Upper, negative electrode for a blotter: it presses on wet paper, 200 x 200 mm, and carries 320 mA. Datum: centre of its lower face, y to the rear.

With no paper in, it must come to rest on an insulating frame with a 210 mm square opening and not drop through. It's taped to a backing block above, with 1 mm of tape, and held by four M4 countersunk screws at (±110, ±96.5), heads 9 mm across and 2.5 mm deep. At each screw the tape has a 10 mm hole and the block's underside a 90° countersink, 8 mm across and 2 mm deep. Nothing may stick out below. Two 6 mm hand screws pass upright at (±115, 0), and the electrode can shift 1.5 mm towards either. Its supply comes from a level M4 stud at x 95, 7 mm up, with a 9 mm washer, clamped against the block's front face at y -104.5. Buffer with methanol wets it. 300 a year.

Being negative, the plate is protected from corrosion while it runs, so stainless steel 316 serves, 0.91 mm thick and passivated.

It's 234 x 207 mm. The width overlaps the frame by 12 mm each side, so it can't fall into the opening. The hand screws would foul that width, so each side has a scallop 8 mm deep. That leaves 3 mm to the screw and still 4 mm over the frame, both more than the 1.5 mm of play.

A 2.5 mm screw head can't be countersunk into 0.91 mm sheet. I dimple the sheet upwards by 2 mm instead, and the heads sit flush. They lie over the frame, outside the paper.

The terminal is a tab of the same sheet, 14 mm wide, bent up to 12 mm against the block. Its hole starts 2.8 mm above the bend, so the washer sits on flat metal.

Outline and dimples are punched on the turret, the tab is bent on the brake, and the dimples are drilled through.

The model, in CadQuery:

```python
"""Cathode."""

import cadquery as cq

PLATE_T = 0.91
PLATE_R = 1
CATHODE_W, CATHODE_D = 234, 207
SCALLOP_R, SCALLOP_DEPTH = 50, 8
CATHODE_SCREW_X, CATHODE_SCREW_Y = 110, 96.5
DIMPLE_H, DIMPLE_HOLE = 2, 5  # the sheet is dimpled to carry the flush heads
CATHODE_PIN_X, CATHODE_PIN_Z = 95, 7
TAB_W, TAB_H, TAB_BEND_R = 14, 12, 1
M4_CLEAR = 4.5
M4_SINK = 8.96
TAB_Y = -CATHODE_D / 2 - TAB_BEND_R  # inner face of the cathode's tab


def corners(x, y):
    return [(-x, -y), (x, -y), (x, y), (-x, y)]


CATHODE_SCREWS = corners(CATHODE_SCREW_X, CATHODE_SCREW_Y)

reach = CATHODE_W / 2 - SCALLOP_DEPTH + SCALLOP_R
plate = (
    cq.Workplane("XY")
    .rect(CATHODE_W, CATHODE_D)
    .extrude(PLATE_T)
    .edges("|Z")
    .fillet(PLATE_R)
)
scallops = (  # the thumb screws pass here
    cq.Workplane("XY")
    .pushPoints([(-reach, 0), (reach, 0)])
    .circle(SCALLOP_R)
    .extrude(PLATE_T)
)

# terminal tab
bend_top = PLATE_T + TAB_BEND_R
tab = (
    cq.Workplane("YZ", origin=(CATHODE_PIN_X, 0, 0))
    .moveTo(-CATHODE_D / 2, 0)
    .radiusArc((TAB_Y - PLATE_T, bend_top), TAB_BEND_R + PLATE_T)
    .lineTo(TAB_Y - PLATE_T, TAB_H)
    .lineTo(TAB_Y, TAB_H)
    .lineTo(TAB_Y, bend_top)
    .radiusArc((-CATHODE_D / 2, PLATE_T), -TAB_BEND_R)
    .close()
    .extrude(TAB_W / 2, both=True)
    .faces(">Z")
    .edges("|Y")
    .fillet(PLATE_R)
    .faces("<Y")
    .workplane(origin=(CATHODE_PIN_X, 0, CATHODE_PIN_Z))
    .hole(M4_CLEAR)
)

dimples = (
    cq.Workplane("XY", origin=(0, 0, PLATE_T))
    .pushPoints(CATHODE_SCREWS)
    .eachpoint(
        cq.Solid.makeCone(M4_SINK / 2, M4_SINK / 2 - DIMPLE_H, DIMPLE_H),
        useLocalCoordinates=True,
    )
)

result = (
    plate.cut(scallops)
    .union(tab)
    .union(dimples)
    .faces("<Z")
    .workplane(origin=(0, 0, 0))
    .pushPoints(CATHODE_SCREWS)
    .cskHole(DIMPLE_HOLE, M4_SINK, 90)
)
```
